- Hangs one gearmotor, with its wheel, under the deck of a small robot car.
- 12,000 a year; dry classrooms.
- Datum: the gearbox's front face on the shaft's axis, which is horizontal.
- Gearbox: 25 across; boss 7 across and 2 high; two M3 threads 17 apart, level with the axis and 3.5 deep. The motor runs 46 back from its face.
- Deck: underside 19.3 above the axis, its edge in line with the gearbox's face. M3 screws come down through it, 8 to each side of the axis, at 7.5 and 21.5 behind the face. Nobody can reach in above the motor.
- Outside: the wheel's rim starts 5.5 from the face.
- Load: up to 90 N upwards at the wheel's middle, 14.5 outside the face, when someone leans on a corner.

At 12,000 a year a progressive die pays, and it can draw and tap the threads in the same strip. That solves the access: four collars under the foot, 1.3 high, give M3 a thread 2.8 mm long, over five turns, where the bare sheet has three. No nut is needed above the motor.

The shape is an L in 1.52 mm DC01, 25 wide like the gearbox. The foot lies against the deck and starts to bear 1.5 mm behind the gearbox's face, so the wheel bends it with 90 x 16 = 1,440 N mm. Over 25 x 1.52² / 6 that is 150 MPa, and level with the shaft, where the three holes leave only 10.9 of width, the gearbox screwed on there backs the sheet; this steel yields at roughly 200. A 1.2 mm sheet would reach 240.

The lower end is rounded about the shaft, so nothing hangs below the gearbox. A 7.3 hole centres the boss. Pan heads on the face end 3.9 out, clear of the rim.

The model, in CadQuery:

```python
"""Motor bracket. The gearbox seats on z = 0; the foot lies against the deck at y = BRACKET_RISE."""

import cadquery as cq

STEEL_T = 1.52
M3_CLEAR = 3.4
TYRE_D = 46
AXLE_Z = TYRE_D / 2
DECK_Z = 42.3  # underside
MOTOR_FACE_Y = 47
BRACKET_W, BRACKET_FOOT, BRACKET_BEND_R, BRACKET_CORNER_R = 25, 26.5, 1.5, 3
BRACKET_RISE = DECK_Z - AXLE_Z
BOLT_PITCH, BOLT_YS = 16, (25.5, 39.5)
COLLAR_H = 1.3  # drawn collars under the foot, tapped M3
BOSS_CLEAR = 7.3
MOTOR_SCREW_PITCH = 17


def row(count, pitch):
    return [(k - (count - 1) / 2) * pitch for k in range(count)]


under = BRACKET_RISE - STEEL_T
bracket = (
    cq.Workplane("YZ")
    .polyline([(0, 0), (under, 0), (under, -BRACKET_FOOT), (BRACKET_RISE, -BRACKET_FOOT), (BRACKET_RISE, STEEL_T), (0, STEEL_T)])
    .close()
    .extrude(BRACKET_W / 2, both=True)
    .edges("|X").edges(cq.selectors.NearestToPointSelector((0, under, 0)))
    .fillet(BRACKET_BEND_R)
    .edges("|X").edges(cq.selectors.NearestToPointSelector((0, BRACKET_RISE, STEEL_T)))
    .fillet(BRACKET_BEND_R + STEEL_T)
    .edges("|Y and <Z")
    .fillet(BRACKET_CORNER_R)
)
bracket = bracket.union(cq.Workplane("XY").circle(BRACKET_W / 2).extrude(STEEL_T))
bracket = (
    bracket.faces(">Z").workplane(origin=(0, 0, STEEL_T))
    .hole(BOSS_CLEAR)  # face of a 25 mm gearbox: boss 7, two M3 at 17
    .pushPoints([(x, 0) for x in row(2, MOTOR_SCREW_PITCH)])
    .hole(M3_CLEAR)
)

bolts = cq.Workplane("XZ", origin=(0, BRACKET_RISE, 0)).pushPoints(
    [(x, y - MOTOR_FACE_Y) for x in row(2, BOLT_PITCH) for y in BOLT_YS]
)
bracket = bracket.union(bolts.circle((3 + STEEL_T) / 2).extrude(STEEL_T + COLLAR_H))
bracket = bracket.cut(bolts.circle(1.5).extrude(STEEL_T + COLLAR_H))  # M3

result = bracket
```
